Inside a lifting column, the screen's cable has to climb past a motor and a moving nut. The part that sheathes it also ties the motor's guide to the tube above and takes the pull at the upper end stop.

Heights are from the inner end of the lower strain relief:
- the upper strain relief's inner end is at 542.7 mm; the cable should be covered almost from one to the other
- bores of 12.1 mm, each with an M3 set screw, at 115 mm (guide) and 505 mm (tube)
- a shaft collar of 12 mm bore, held by one M4 set screw, at 172 to 180 mm, which hits the stop with up to 450 N
- between them a nut with a 13.5 mm hole passes along it for 300 mm

The 4.5 mm cable is threaded through with its plug on; the plug measures 8 x 5 mm. 100 a year, dry, as light as possible.

The bores ask for 12 mm outside, and the plug's diagonal is √(8² + 5²) = 9.4 mm. So the only question is the wall. At 1.5 mm the bore would be 9 mm and the plug would stick; 1 mm gives 10 mm and lets it pass.

That wall is strong enough. Its section is π × 11 × 1 = 35 mm², so 450 N at the end stop pulls it with 13 MPa. Whether the set screws, the collar's and the tube's, hold that pull on a 1 mm wall is to be tested. Aluminium 6063 tube in this size is stock and light, and needs only sawing.

I cut it to 540 mm. This leaves a little over 1 mm to each strain relief, so neither is pushed out of its panel by a tube that is a touch long.

Both mouths are countersunk by 0.4 mm, because a sawn edge would cut into the cable as it is drawn through.

The part in OpenSCAD (millimetres):

```openscad
// Conduit. Ties the motor's guide to the tube above and sheathes the screen's cable from one strain relief to the other; both mouths are deburred.
// z = 0 is the conduit's lower end, 1.2 mm above the inner end of the lower strain relief; MIDDLE_Z, ANCHOR_Z and HOOD_Z are heights above the floor, with the column lowered

$fn = 96;

MIDDLE_Z = [190, 724];
RELIEF_PANEL = 2.3;
PLUG_FLANGE = 3;
CONDUIT = [12, 1];
ANCHOR_Z = 207;
HOOD_Z = [MIDDLE_Z[1] + PLUG_FLANGE, 755, 770];
BARB_ROOM = [14.4, 2.7];  // between a strain relief's panel and the conduit's end
CONDUIT_Z = [ANCHOR_Z + RELIEF_PANEL + BARB_ROOM[1], HOOD_Z[1] - BARB_ROOM[1] - 0.3];
CONDUIT_BREAK = 0.4;

// a tube whose bore is chamfered at both ends
module ring(d, bore, high, chamfer) {
    rotate_extrude()
        polygon([
            [bore / 2 + chamfer, 0],
            [d / 2, 0],
            [d / 2, high],
            [bore / 2 + chamfer, high],
            [bore / 2, high - chamfer],
            [bore / 2, chamfer]
        ]);
}

ring(CONDUIT[0], CONDUIT[0] - 2 * CONDUIT[1], CONDUIT_Z[1] - CONDUIT_Z[0], CONDUIT_BREAK);
```
